We need an adjustable arm for the bell crank in a scale's readout. The crank turns 24° either side of square, and the arm pushes a flat rack heel sideways against a pull of 0.7 N at most. Datum is the axis of the crank's 2.85 mm pin. The contact must follow the sine of the crank's turn, at a radius of 27 mm, adjustable by at least 5% each way. An M4 × 0.7 lock nut in the crank holds the part. It lies between 6 and 10 mm below the pin axis, with its thread axis 4 mm to the side away from the heel. The factory sets the arm once, from below, through a 6 mm hole, with the crank square. Friction at the contact spoils the reading. 50,000 a year.

For a true sine, the contact curve must have its centre directly below the pin, 4 mm from the thread axis. A round head of 5 mm radius with a fully rounded rim of 1 mm radius does that: 5 − 1 = 4. Being round, it works the same at any setting of the screw.

One turn moves the rim by 0.7 mm, which is 0.7 / 27 = 2.6% of span, so two turns each way cover the 5%. The thread runs to 25 mm above the rim's centre. That fills the lock nut over the whole range and stops 2 mm short of the pin's level at the middle setting. A 2.5 mm hexagon socket, 1.5 mm deep, takes a key that fits through the 6 mm hole.

Cold heading in C10C steel forms rim and socket in the blows, without cutting. The thread is rolled, and zinc keeps rust off the contact.

The model, in FreeCAD:

```python
"""Span screw. The rack's heel bears on its round rim. A turn changes the span by 2.6%, and the lock nut keeps the setting.

The origin is on the thread axis, level with the rim's centre. With the crank square and the screw at its middle setting,
that is 27 mm below the pin axis and 4 mm to the side away from the heel. z points up.
"""

import math
import FreeCAD as App
import Part
from FreeCAD import Vector

NUT_THREAD = 4
SPAN_HEAD_R, SPAN_RIM_R, SPAN_SOCKET, SPAN_NECK, SPAN_L = 5, 1, (2.5, 1.5), 3, 25

r, rim = NUT_THREAD / 2, SPAN_RIM_R
rounding = 0.99 * rim
key, depth = SPAN_SOCKET

arc_x, arc_z = SPAN_HEAD_R - rounding, rim - rounding
mid = rounding * math.cos(math.pi / 4)

lower_arc = Part.Arc(
    Vector(arc_x, 0, -rim),
    Vector(arc_x + mid, 0, -arc_z - mid),
    Vector(SPAN_HEAD_R, 0, -arc_z),
).toShape()
band = Part.LineSegment(Vector(SPAN_HEAD_R, 0, -arc_z), Vector(SPAN_HEAD_R, 0, arc_z)).toShape()
upper_arc = Part.Arc(
    Vector(SPAN_HEAD_R, 0, arc_z),
    Vector(arc_x + mid, 0, arc_z + mid),
    Vector(arc_x, 0, rim),
).toShape()
shank = Part.makePolygon([
    Vector(arc_x, 0, rim),
    Vector(r - 0.2, 0, rim),
    Vector(r - 0.2, 0, SPAN_NECK),
    Vector(r, 0, SPAN_NECK),
    Vector(r, 0, SPAN_L - 0.3),
    Vector(r - 0.3, 0, SPAN_L),
    Vector(0, 0, SPAN_L),
    Vector(0, 0, -rim),
    Vector(arc_x, 0, -rim),
])
profile = Part.Wire([lower_arc, band, upper_arc, *shank.Edges])
screw = Part.Face(profile).revolve(Vector(0, 0, 0), Vector(0, 0, 1), 360)

# hexagon socket with corners on the x axis
corner_r = key / 2 / math.cos(math.pi / 6)
corners = [
    Vector(corner_r * math.cos(i * math.pi / 3), corner_r * math.sin(i * math.pi / 3), -rim)
    for i in range(6)
]
socket = Part.Face(Part.makePolygon(corners + corners[:1])).extrude(Vector(0, 0, depth))

result = screw.cut(socket)
Part.show(result)
```
